The rollers of a treadmill turn on axles that stand still. One design serves front and rear.

- Two 6202 bearings (bore 15 mm, width 11 mm) sit in the roller with their outer faces 245 mm from the middle on each side. Their inner rings should slide on by hand.
- The axle keeps the roller in place endwise, with slight play.
- Between the bearings the roller's bore is 32 mm.
- The ends rest on ledges 270 mm from the middle. There an M6 bolt, square to the axle, is threaded through each end to draw it back.
- The belt pulls with up to 1,200 N in all, shared by the two bearings.
- 100,000 a year.

Bending comes from the offset between adjusting bolt and bearing: 600 N × 30.5 mm = 18.3 Nm, constant from one bearing to the other. On the 15 mm seat that gives 55 MPa, which is low for steel bar, so the material can be picked for cutting. I take free-cutting 11SMnPb30 in 19 mm bright bar, turned at the ends and zinc plated.

The middle stays at the bar's full 19 mm. This saves turning and leaves a shoulder for each bearing, 233.7 mm from the middle. A circlip groove, 14.3 mm in diameter and 1.1 mm wide, begins at 245.3 mm. Together they give each bearing 0.3 mm of play either way.

The seats are 14.988 mm after plating, a sliding fit in the inner rings. Zinc 5 to 8 µm thick adds 10 to 16 µm to the diameter, so they are turned to 14.975 mm. Cross holes tapped M6 lie 270 mm from the middle, and the axle runs 12 mm past them. Chamfered ends help the bearings on.

The part in CadQuery (millimetres):

```python
"""Axle."""

import cadquery as cq

SIDES = (1, -1)  # right, left
FRAME_X = 270
ROLLER_HALF = 245
BEARING_BORE = 15
BEARING_W = 11
SEAT_FIT, END_PLAY = 0.012, 0.3  # the bearings' inner rings slide on the axle (g6)
AXLE_D = 19
AXLE_HALF = 282
GROOVE_D, GROOVE_W = 14.3, 1.1  # for DIN 471 circlips

AXLE_SHOULDER, CIRCLIP_AT = ROLLER_HALF - BEARING_W - END_PLAY, ROLLER_HALF + END_PLAY

r, shoulder = (BEARING_BORE - SEAT_FIT) / 2, AXLE_SHOULDER
groove = [(r, CIRCLIP_AT + GROOVE_W), (GROOVE_D / 2, CIRCLIP_AT + GROOVE_W), (GROOVE_D / 2, CIRCLIP_AT), (r, CIRCLIP_AT)]
half = [(0, AXLE_HALF), (r - 1, AXLE_HALF), (r, AXLE_HALF - 1), *groove, (r, shoulder), (AXLE_D / 2, shoulder)]
axle = (
    cq.Workplane("XZ")
    .polyline(half + [(x, -z) for x, z in reversed(half)])
    .close()
    .revolve(360, (0, 0, 0), (0, 1, 0))
)
holes = (
    cq.Workplane("XZ")
    .pushPoints([(0, s * FRAME_X) for s in SIDES])
    .circle(6 / 2)  # M6
    .extrude(AXLE_D / 2, both=True)
)

result = axle.cut(holes)
```
